9,000 a year: these are the plates that split and cool the arc when a 600 V, 600 A switch opens. Six lie in a stack over each of three fixed contacts, 10 mm apart from one plate to the next.

Each plate is held by its long edges in two facing grooves. The grooves are 76.5 mm long and 2.4 mm wide, and their floors are 38 mm apart.

Take x = 0 at the middle of the groove length. A pair of copper blades, 14 mm wide overall, rises through the stack along its centreline from the negative end. The tips come as far as x = -16, and the arc hangs from them. The plates must draw it off the blades toward positive x, and the blades must never touch them. There is no mechanical load beyond the plate's own weight. Indoors, dry.

Steel is the working material here: being magnetic, it pulls the arc into a notch and away from the blades. Plain DC01 does this, with zinc against rust. At 9,000 a year a blanking die pays for itself, and the flat part needs no bending.

The plate is 76 x 37.4 mm and 2 mm thick, which leaves 0.4 mm of play in the groove width, 0.5 mm in its length and 0.6 mm across. At 10 mm pitch, 8 mm gaps remain between plates.

The notch is 22 mm wide, so the 14 mm blade pair has 4 mm on each side. It runs straight to x = -12, past the furthest reach of the tips, then narrows to a rounded throat near x = 2. The arc is drawn into that throat, about 18 mm beyond the blades.

Beside the notch the legs are 7.7 mm wide, nearly four times the thickness, so they blank without twisting. The corners are rounded.

The model, in FreeCAD:

```python
"""Arc plate."""

import math

import FreeCAD as App
import Part
from FreeCAD import Vector

ARC_T = 2
ARC_L = 76
ARC_W = 37.4


def outline(*corners):
    """A closed outline; a third number rounds that corner."""
    points = [Vector(x, y, 0) for x, y, radius in corners]
    arcs = []
    for i, (x, y, radius) in enumerate(corners):
        corner = points[i]
        to_last = (points[i - 1] - corner).normalize()
        to_next = (points[(i + 1) % len(points)] - corner).normalize()
        inward = (to_last + to_next).normalize()
        half_angle = to_last.getAngle(to_next) / 2
        setback = radius / math.tan(half_angle)
        arcs.append((corner + to_last * setback,
                     corner + inward * (radius / math.sin(half_angle) - radius),
                     corner + to_next * setback))

    edges = []
    for i, (start, middle, end) in enumerate(arcs):
        edges.append(Part.LineSegment(arcs[i - 1][2], start).toShape())
        edges.append(Part.Arc(start, middle, end).toShape())
    return Part.Wire(edges)


ARC_OUTLINE = [(-ARC_L / 2, -ARC_W / 2, 1), (ARC_L / 2, -ARC_W / 2, 1), (ARC_L / 2, ARC_W / 2, 1), (-ARC_L / 2, ARC_W / 2, 1),
               (-ARC_L / 2, 11, 1), (-12, 11, 3), (4, 0, 2), (-12, -11, 3), (-ARC_L / 2, -11, 1)]

plate = Part.Face(outline(*ARC_OUTLINE)).extrude(Vector(0, 0, ARC_T))

result = plate
Part.show(result)
```
